- Frames the recess behind an oven's door, and carries the door clamp's force between chamber and case.
- Datum: case front face, chamber axis.
- The chamber mouth, 311.8 square outside, passes through. The case, with this part in it, is lowered over the chamber from above; the base closes the recess below, with its sill 182 under the axis.
- Front frame: 1.2 thick, opening 364 square. The door is 340 square.
- Nine M4 screws hold it to the chamber: at 169 either side, at heights -115, 0 and 115; and 169 above, at -115, 0 and 115 across. Their shoulders are 5 across and 3 long, under 11 mm heads, and end 29.9 behind the front.
- Hot, the screws move 0.4 sideways.
- Nut bars, 240 long and 7.9 thick, lie behind the front frame from about 185 outwards on each side.
- Load: 333 N rearwards at each screw; 2 kN forwards at each nut bar.
- 400 a year.

Lowering over the chamber settles the form: an inverted U, open below. I cut it from 2.66 mm DC01 steel and bend walls forward on the left, right and top. They stand level with the 364 opening, which leaves 12 mm round the door, and the nut bars are welded to their outer faces.

The inner opening is 316 wide, so the chamber has 2.1 on each side. The screw holes are 7 for the 5 mm shoulders: 1 mm of play each way against 0.4 of growth. The sheet is 0.34 thinner than the shoulder is long, so it isn't pinched and can slide.

Each screw pulls 13 mm from the wall. With the force spreading at 45° from the head, 37 mm of sheet resists it: 333 x 13 / (37 x 2.66² / 6) = 99 MPa. That suits mild steel.

The part in CadQuery (millimetres):

```python
"""Surround."""

import cadquery as cq

CASE_W = 432
SKIN, BASE_T, SURROUND_T, SEAM = 1.21, 1.52, 2.66, 0.5
STILE = 34
RECESS = 28
HALF = CASE_W / 2
MOUTH = HALF - STILE
THROAT, MOUTH_SCREW_R, MOUTH_SCREW_PITCH = 158, 169, 115
MOUTH_SCREWS = [p for s in (-MOUTH_SCREW_R, MOUTH_SCREW_R) for k in (-MOUTH_SCREW_PITCH, 0, MOUTH_SCREW_PITCH) for p in ((k, s), (s, k))]
MOUTH_SCREWS.sort(key=lambda p: p[1])
MOUTH_HOLE = 7
SURROUND_Y = RECESS + BASE_T

outside, depth, end = MOUTH + SURROUND_T, SURROUND_Y - SKIN, MOUTH - SURROUND_T - SEAM
front = cq.Workplane("XY", origin=(0, SKIN, 0))

# Back with its two side walls
channel = (
    front.box(2 * outside, depth, 2 * end, centered=(True, False, True))
    .edges("|Z and >Y")
    .fillet(2 * SURROUND_T)
    .cut(
        front.box(2 * MOUTH, depth - SURROUND_T, 2 * end, centered=(True, False, True))
        .edges("|Z and >Y")
        .fillet(SURROUND_T)
    )
)

# Back with its top wall
top = (
    front.box(2 * end, depth, outside, centered=(True, False, False))
    .edges(">Y and >Z")
    .fillet(2 * SURROUND_T)
    .cut(
        front.box(2 * end, depth - SURROUND_T, MOUTH, centered=(True, False, False))
        .edges(">Y and >Z")
        .fillet(SURROUND_T)
    )
)

# Throat opening and screw holes
back = cq.Workplane("XZ", origin=(0, SURROUND_Y, 0))
throat = (
    back.center(0, -THROAT)
    .rect(2 * THROAT, 4 * THROAT)
    .extrude(SURROUND_T)
    .edges("|Y")
    .fillet(10)
)
screws = back.pushPoints(MOUTH_SCREWS[3:]).circle(MOUTH_HOLE / 2).extrude(SURROUND_T)

result = channel.union(top).cut(throat).cut(screws)
```
